- Carries the lower end of a fixed gear pin in a plastic deck, and takes the thrust of the gear above. Datum: the deck's top face.
- Deck: glass-filled nylon, 1.2 mm thick, with a through seat of 4.0 mm (+0.02 / -0.05), its mouth chamfered 0.15.
- Pin: 1.99 mm, hardened steel. It passes right through and ends 1.3 below the datum, with a 0.3 chamfer.
- Gear: its steel pinion's end face, 3.3 mm across, runs 0.45 above the datum. The wheel round it starts at 0.5. Both need a little play.
- The part itself may not stand out below the deck.
- Side load from the pin at stall: about 140 N, for seconds.
- Greased; up to 5,200 rpm at the thrust face.
- 20,000 a year.

A 2 mm pin straight in the nylon would press on very little plastic. A bush 4 mm across halves that pressure, to about 140 / (4 x 0.85) = 41 MPa over the length that grips. Brass C360 turns quickly from bar and runs well against the steel pinion.

The outside is 4.04 mm over its knurl, so it is still 0.02 tight in the widest seat. A flange, 5 mm across and 0.4 thick, stops on the deck and sets the depth without a gauge. Its top is also the thrust face, 0.05 below the pinion and 0.1 below the wheel, so only the pinion rubs. The bush is 1.55 long and ends 0.05 inside the deck's underside. The bore is 2.0 for a snug pin. Chamfers are only 0.15, to keep bearing length in so thin a plate.

The model, in CadQuery:

```python
"""Deck bush, drawn upside down: z = 0 is the thrust face under the gear, and the flange stops on the deck's top face at z = 0.4."""

import cadquery as cq

PRESS = 0.02
PLAY = 0.05
EDGE_BREAK = 0.15
PIN_BORE = 2  # the 1.99 pin sits snug in it
BUSH_SEAT_D = 4
BUSH_D = BUSH_SEAT_D + 2 * PRESS  # over the knurl
FLANGE_D, FLANGE_T = 5, 0.4
DECK_T = 1.2
DECK_BUSH_L = FLANGE_T + DECK_T - PLAY

bush = (
    cq.Workplane("XY")
    .circle(BUSH_D / 2)
    .extrude(DECK_BUSH_L)
    .faces(">Z")
    .edges()
    .chamfer(EDGE_BREAK)
    .union(cq.Workplane("XY").circle(FLANGE_D / 2).extrude(FLANGE_T))
    .faces(">Z")
    .workplane()
    .hole(PIN_BORE)
    .faces("<Z")
    .edges(cq.selectors.RadiusNthSelector(0))
    .chamfer(EDGE_BREAK)
)

result = bush
```
